Where the arm tube enters a motor pod, water and dust could follow the cables into the electronics. Please design the seal.

The tube (30 mm outside, 27 inside) sits in a 30.1 mm bore and stops 1.6 mm short of a flat shoulder. The shoulder has a 24 mm hole in its middle. The seal lives in that gap.

Measured from the bore's axis, the cables are two supply leads of 3.5 mm, at 2.5 mm left and right and 3.6 mm up, and a data cable of 3 mm, 3.5 mm down. They arrive with their plugs on, and the plugs are too big for any snug hole. The cables must not chafe on the metal edge. It sees rotor vibration, light rain and -10 to 40 °C. 360 a year.

A gap of 1.6 mm between two flat rings suggests a flat washer squeezed endwise. EPDM suits it: it stays elastic in the cold and stands weather.

The disc is 2 mm thick, so the tube's end presses it by 0.4 mm against the shoulder and seals all round. At 29.8 mm across it drops into the 30.1 mm bore without buckling, and it covers the 24 mm hole with 2.9 mm of rim to spare.

The three holes match the cables, 3.5, 3.5 and 3 mm, and hold them clear of the metal edge. A plain blade cut from each hole to the rim, straight up from the supply leads and straight down from the data cable, lets the cable in sideways, so the plugs stay on. The cuts are made after the laser has cut the rest and have no width, so the tube's end holds their faces together. Slits 0.5 mm wide would be open gaps across the pressed ring, and a squeeze of 0.4 mm can't be relied on to close them, so water could pass in three places.

It is a flat profile, so the laser cuts it from sheet and no mould is needed for 360 a year.

CAD program (OpenSCAD, mm):

```openscad
// Cable grommet, lying flat: the bore's axis is Z, and up in the pod is -X.

$fn = 96;

GLUE_PLAY = 0.2;
TUBE_D = 30;
LEAD_D = 3.5;
LEAD_AT = [2.5, 3.6];
BUS_D = 3;
BUS_Z = -3.5;
GROMMET_T = 2;
eps = 0.01;

// Each lead is pressed into its hole sideways, through a blade cut from the rim, so the plugs stay on.
module harness_holes(t) {
    // After the laser, a blade cuts right through from each hole's middle, along X to the nearer rim; the cuts have no width and aren't drawn
    for (s = [1, -1])
        translate([-LEAD_AT[1], s * LEAD_AT[0], -eps])
            cylinder(d = LEAD_D, h = t + 2 * eps);
    translate([-BUS_Z, 0, -eps])
        cylinder(d = BUS_D, h = t + 2 * eps);
}

difference() {
    cylinder(d = TUBE_D - GLUE_PLAY, h = GROMMET_T);
    harness_holes(GROMMET_T);
}
```
